- Carries every unit of a 1.9 kg four-wheeled rover for dry rooms and yards. 40 a year, with no tooling budget.
- Datum: middle of the top face, x forward, y left, in mm.
- Wheel brackets, below, M3: (86, -113), (116, -102), (86, 102), (116, 113), (-119, ±113), (-89, ±102).
- Solar panel, above, M3: x = -142 and -30, y = -83 and 93.
- Motor board, below, M3: (-77, 0) and (-33, 0).
- Snap-in rocker switch at (20, 45), long side along x: cut-out 19.2 x 12.9, bezel 21 x 15, catches made for a 2.5 mm panel. One lead comes down to it from above and one goes back up.
- Modules are glued on top as far forward as x = 150.
- Wheels turn beyond y = ±147.
- The wheels carry the weight on a track of 317 mm.

A flat board does this job, and MDF insulates the circuits glued to it. I rout it from 4 mm sheet, 308 x 240 mm. The full weight at mid-track gives 18.6 × 317 / 4 = 1470 N mm, about 2 MPa at the switch opening, far below what MDF takes.

The length leaves 12 mm behind the rear panel holes and 4 mm ahead of the modules. The width leaves 7 mm outside the outer bracket holes and 27 mm to the wheels. All fourteen M3 holes are 3.4 mm.

The switch catches won't hook under 4 mm, so a pocket of 24 x 18 mm, 1.5 mm deep, leaves the 2.5 mm panel they need. It clears the bezel by 1.5 mm all round. A router can't cut square inside corners, so 3 mm reliefs open the corners of the cut-out for the switch body. Two 6 mm holes beside it pass the leads.

CAD program (CadQuery, mm):

```python
"""Deck."""

import cadquery as cq

DECK_L, DECK_W = 308, 240
DECK_T = 4
FRONT_X, REAR_X = 101, -104
LEAD_HOLE, LEAD_HOLES = 6, [(37, 36), (1, 48)]  # down to the main switch, and up from it
STATIONS = [  # name, x, side, hub screw's angle from upright, bolt row behind the axle, bolt row ahead of it
    ("front right", FRONT_X, -1, 180, 0, 1),
    ("front left", FRONT_X, 1, 180, 1, 0),
    ("rear right", REAR_X, -1, -20, 0, 1),
    ("rear left", REAR_X, 1, 20, 0, 1),
]
BRACKET_Y = 121
BOLT_SPAN = 30
BOLT_ROWS = (8, 19)
BOLT_HOLE = 3.4
PANEL_W = 190
PANEL_X = -111
PANEL_Y = 5
FIXING_X, FIXING_INSET = (-31, 81), 7  # the holes of a side rail's foot that are screwed to the deck
SWITCH_X = 20
SWITCH_Y = 45
SWITCH_L = 19
SWITCH_W = 12.7
SWITCH_PLAY = 0.2
RECESS_L, RECESS_W, RECESS_R, RECESS_DEPTH = 24, 18, 3, 1.5  # it leaves a panel of 2.5 for the catches
CUTOUT_L, CUTOUT_W, RELIEF_D, RELIEF_INSET = SWITCH_L + SWITCH_PLAY, SWITCH_W + SWITCH_PLAY, 3, 1
MOTOR_BOARD_HOLES = 44
PANEL_FIXINGS = [(PANEL_X + x, PANEL_Y + side * (PANEL_W / 2 - FIXING_INSET)) for x in FIXING_X for side in (-1, 1)]
MOTOR_BOARD = (-55, 0)
MOTOR_BOARD_FIXINGS = [(MOTOR_BOARD[0] + end * MOTOR_BOARD_HOLES / 2, MOTOR_BOARD[1]) for end in (-1, 1)]


def bolt_places():
    return [(x + along * BOLT_SPAN / 2, side * (BRACKET_Y - BOLT_ROWS[row]))
            for _, x, side, _, *rows in STATIONS for along, row in zip((-1, 1), rows)]


recess = (
    cq.Workplane("XY", origin=(SWITCH_X, SWITCH_Y, 0))
    .rect(RECESS_L, RECESS_W)
    .extrude(-RECESS_DEPTH)
    .edges("|Z")
    .fillet(RECESS_R)
)
cutout = (
    cq.Workplane("XY", origin=(SWITCH_X, SWITCH_Y, 0))
    .rect(CUTOUT_L, CUTOUT_W)
    .extrude(-DECK_T)
    .rarray(CUTOUT_L - 2 * RELIEF_INSET, CUTOUT_W - 2 * RELIEF_INSET, 2, 2)
    .circle(RELIEF_D / 2)
    .extrude(-DECK_T)
)

deck = (
    cq.Workplane("XY")
    .rect(DECK_L, DECK_W)
    .extrude(-DECK_T)
    .pushPoints(bolt_places() + PANEL_FIXINGS + MOTOR_BOARD_FIXINGS)
    .hole(BOLT_HOLE)
    .pushPoints(LEAD_HOLES)
    .hole(LEAD_HOLE)
    .cut(recess)
    .cut(cutout)
)

result = deck
```
